This is the outboard wall of the hood over a robot's wheel pod, which keeps rain and hands off the drives. In its plane, take y backward from the steering axis and z up from the pod's lower edge. The front wall stands at y −398 and a control box at y 130. The lid's underside is at z 588 and curves down to the front wall with a 150 mm radius. The floor's flange reaches up to z 45. Researchers must reach a fan at y −311 and drives at y −250 without lifting the hood. A cover plate for that spans y −392 to 8 and z 0 to 392, with M6 screws at y −372 and −12, z 30 and 372. A marker lamp with an M22 neck shows sideways. Twenty a year, left and right in equal numbers.

Nothing here needs a bend, so the wall stays a flat 2 mm S235 blank, 528 × 588 mm. A flat plate also serves both sides of the robot: only the face on which its nuts are pressed changes. It is laser-cut, welded to the rest of the hood and powder coated.

The top front corner has the lid's 150 mm radius, so the lid lies on it without a gap.

The service opening is 310 × 277 mm with 25 mm corners, in front of the fan and drives. The cover plate laps it by at least 40 mm on every side, which keeps rain out.

The two lower cover screws pass through 6.6 mm holes into the floor's flange, so they hold hood and cover together. The upper two have no flange behind them and get 8.7 mm holes for pressed-in nuts. The lamp's 22.5 mm hole is above the cover, at z 468.

The part in CadQuery (millimetres):

```python
"""Hood outer side, drawn lying flat: x is the brief's y, y is its z, and the thickness is along z."""

import cadquery as cq


def grid(xs, ys):
    return [(x, y) for x in xs for y in ys]


CLEAR = {3: 3.4, 4: 4.5, 6: 6.6, 8: 9, 10: 11, 12: 13.5, 14: 15.5}
PANEL_HOLE = 22.5
CLINCH = {4: (5.4, 7.9, 2), 6: (8.7, 11, 4)}  # shank, body, height
CLINCH_HOLE = CLINCH[6][0]
POD_NOSE = -398
POD_BACK = 130
HOOD_TOP = 588
HOOD_T = 2
NOSE_R = 150
HOOD_SCREW_Z = 30
SERVICE_Y = (-392, 8)
SERVICE_H = 392
SERVICE_LOW, SERVICE_HIGH = (grid((-372, -12), [z]) for z in (HOOD_SCREW_Z, 372))
LAMP_Z = 468
HOOD_LAMP_Y = -280


def panel(x0, x1, y0, y1, radius=0):
    """A plate of the hood's thickness between its edges."""
    plate = cq.Workplane("XY", origin=(x0, y0, 0)).box(x1 - x0, y1 - y0, HOOD_T, centered=False)
    return plate.edges("|Z").fillet(radius) if radius else plate


def make_hood_outer_side():
    opening = panel(SERVICE_Y[0] + 50, SERVICE_Y[1] - 40, 70, SERVICE_H - 45, 25)  # service opening
    return (
        panel(POD_NOSE, POD_BACK, 0, HOOD_TOP)
        .edges("|Z").edges("<X and >Y").fillet(NOSE_R)
        .cut(opening)
        .faces(">Z").workplane(origin=(0, 0, HOOD_T))
        .pushPoints(SERVICE_LOW).hole(CLEAR[6])
        .pushPoints(SERVICE_HIGH).hole(CLINCH_HOLE)
        .pushPoints([(HOOD_LAMP_Y, LAMP_Z)]).hole(PANEL_HOLE)
    )


result = make_hood_outer_side()
```
